Please draw one flat seal that fits two places on a motor's housing, 20,000 a year in all. Both must hold to IP67, with machine oil about and up to 95 °C.

Measure everything from the centre of the joint. In the first place, a receptacle with a 38.1 mm square flange and a 28.5 mm barrel sits on a 39 mm square tower. The tower is open inside, 33 mm square, with posts round the screws. In the second, a flat plate, 39 mm square, closes a 22 mm hole in a milled pad. Both use four M3 screws on a 29.36 mm square. The faces are metal, and the screws alone set how far they close.

Oil and 95 °C suit nitrile rubber, and a flat outline in these numbers is cheapest cut from sheet on a steel-rule die.

The sheet is 1 mm thick and is squeezed to 0.8, or 20%, which evens out the painted and milled faces. The outline is that of the plate, 39 mm square, with 3 mm corners. The 30 mm opening passes the barrel with 0.75 mm all round. It also clears the 22 mm hole, so the same piece seals both joints.

The screw holes are only 3.2 mm, so the rubber lies close round each M3 thread. Between a screw hole and the opening about 4 mm of rubber remains.

The part in CadQuery (millimetres):

```python
"""Signal gasket."""

import cadquery as cq

TOWER = 39
TOWER_HOLE = 30
GASKET_T = 1
GASKET_HOLE = 3.2
SIGNAL_SHELL = (31.75, 38.1, 29.36, 28.5)  # MS3102A20-29P, 1 1/4-18

size = TOWER
pitch = SIGNAL_SHELL[2]
thickness = GASKET_T
hole = GASKET_HOLE
opening = TOWER_HOLE

plate = (
    cq.Workplane("XY")
    .rect(size, size)
    .extrude(thickness)
    .edges("|Z")
    .fillet(3)
    .faces(">Z")
    .workplane()
    .rect(pitch, pitch, forConstruction=True)
    .vertices()
    .hole(hole)
    .faces(">Z")
    .workplane()
    .hole(opening)
)

result = plate
```
